- Joins bottle, measuring cylinder and two valves of a hand dispenser, and lets air into the bottle. Heights are from its underside.
- Stands on a neck of 24 mm bore. A nut (thread core 29.7, web hole 26.4) clamps it; the web spans heights 6.5 to 9.5.
- A glass tube, 26 x 22, stands on it at 32.5, sealed by an O-ring 18.77 x 1.78. The piston lands at 37.5.
- A cover starts at 16.5; its bore is 26.06 at the narrowest. A 3 mm cross pin at height 20, 1 mm off the axis towards the outlet, passes 40 N.
- Inlet valve: M14 x 1 from below, tip sealing at 10. Outlet valve: M12 x 1 from the side at 24.5, tip sealing 4 mm from the axis.
- Air must enter between web and cover.
- Strong reagents, 1 bar, 15 to 40 °C, steam at 121 °C.
- 10,000 a year.

Strong reagents run through the block, so it is PTFE. That can't be injection moulded; it is turned from rod, drilled in a jig and tapped.

Both ports get flat floors, because the valves seal there with their tips. A 7.5 mm chamber above the inlet leads into a 4.5 mm riser, set 4.5 mm off the axis. The outlet has its own 3 mm passage from the top face, so air pushed into it is swept out by the next stroke. The pin's hole lies between these passages with at least 1.5 mm of wall.

A 29.2 mm flange, 6.5 mm high, goes under the nut's web. The pilot in the glass is 21.6 mm: in steam it swells about 21.6 x 100 x 0.00015 = 0.3 mm, less than its 0.4 mm of play. The groove's floor is 19.1 mm across, which squeezes the O-ring 18%.

The vent rises 2 mm wide beside the inlet and leaves sideways at height 12.5, above the web and under the cover.

CAD program (OpenSCAD, mm):

```openscad
// Valve block.

$fn = 96;

BORE = 22;
BLOCK_D = 26;
BLOCK_H = 37.5;
BLOCK_SHOULDER = 32.5;
BLOCK_FLANGE_D = 29.2;
BLOCK_FLANGE_H = 6.5;
RECESS_D = 21.5;
RECESS_DEPTH = 1.5;
PILOT_D = BORE - 0.4;
PILOT_H = 1.4;
NOSE_GROOVE_D = 19.1;
NOSE_GROOVE_W = 2.4;
NOSE_D = 21;
FINE = 1;  // pitch of the valves' threads
INLET_D = 14;
INLET_DEPTH = 10;
CHAMBER_D = 7.5;
CHAMBER_TOP = 17;
RISER_D = 4.5;
RISER_X = 4.5;
RISER_BOTTOM = 13;
PORT_D = 12;
PORT_Z = 24.5;
PORT_FLOOR = 4;  // outlet port; its floor from the axis
DROP_D = 3;
DROP_X = -1;
PIN_D = 3;
PIN_X = -1;
PIN_Z = 20;
VENT_D = 2;
VENT_X = 9.5;
VENT_Z = 12.5;

eps = 0.01;

r = BLOCK_D / 2;
flange = BLOCK_FLANGE_D / 2;
groove = BLOCK_SHOULDER + PILOT_H;

// directions, as rotations of the z axis
up = [0, 0, 0];
down = [180, 0, 0];
inward = [0, 90, 0];

// A hole from start along direction, with a drill's point.
module drilled(start, direction, d, depth) {
    tip = d / 2 / tan(59);
    translate(start)
        rotate(direction)
            rotate_extrude()
                polygon([[0, -eps], [d / 2, -eps], [d / 2, depth], [0, depth + tip]]);
}

module body() {
    rotate_extrude()
        polygon([
            [0, 0],
            [flange - 0.3, 0],
            [flange, 0.3],
            [flange, BLOCK_FLANGE_H],
            [r, BLOCK_FLANGE_H],
            [r, BLOCK_SHOULDER - 0.4],
            [r - 0.4, BLOCK_SHOULDER],
            [PILOT_D / 2, BLOCK_SHOULDER],
            [PILOT_D / 2, groove],
            [NOSE_GROOVE_D / 2, groove],
            [NOSE_GROOVE_D / 2, groove + NOSE_GROOVE_W],
            [NOSE_D / 2, groove + NOSE_GROOVE_W],
            [NOSE_D / 2, BLOCK_H - 0.5],
            [NOSE_D / 2 - 0.3, BLOCK_H],
            [0, BLOCK_H],
        ]);
}

difference() {
    body();

    // inlet port, M14 x 1
    for (step = [
        [RECESS_D, RECESS_DEPTH],
        [INLET_D, INLET_DEPTH - 1.5 * FINE],
        [INLET_D - FINE, INLET_DEPTH],
        [CHAMBER_D, CHAMBER_TOP],
    ])
        translate([0, 0, -eps])
            cylinder(d = step[0], h = step[1] + eps);
    drilled([RISER_X, 0, BLOCK_H], down, RISER_D, BLOCK_H - RISER_BOTTOM);

    // outlet port, M12 x 1
    for (step = [
        [PORT_D, PORT_FLOOR + 1.5 * FINE],
        [PORT_D - FINE, PORT_FLOOR],
    ])
        translate([-r - eps, 0, PORT_Z])
            rotate(inward)
                cylinder(d = step[0], h = r - step[1] + eps);

    // the outlet has its own way out of the cylinder, so air that is pushed in can't return
    drilled([DROP_X, 0, BLOCK_H], down, DROP_D, BLOCK_H - PORT_Z);
    drilled([-r, 0, PORT_Z], inward, DROP_D, r + DROP_X);

    translate([PIN_X, 0, PIN_Z])
        rotate([90, 0, 0])
            cylinder(d = PIN_D, h = 2 * (r + eps), center = true);

    // air into the bottle
    drilled([-VENT_X, 0, 0], up, VENT_D, VENT_Z + 1.5);
    drilled([-r, 0, VENT_Z], inward, VENT_D - 0.2, r - VENT_X);
}
```
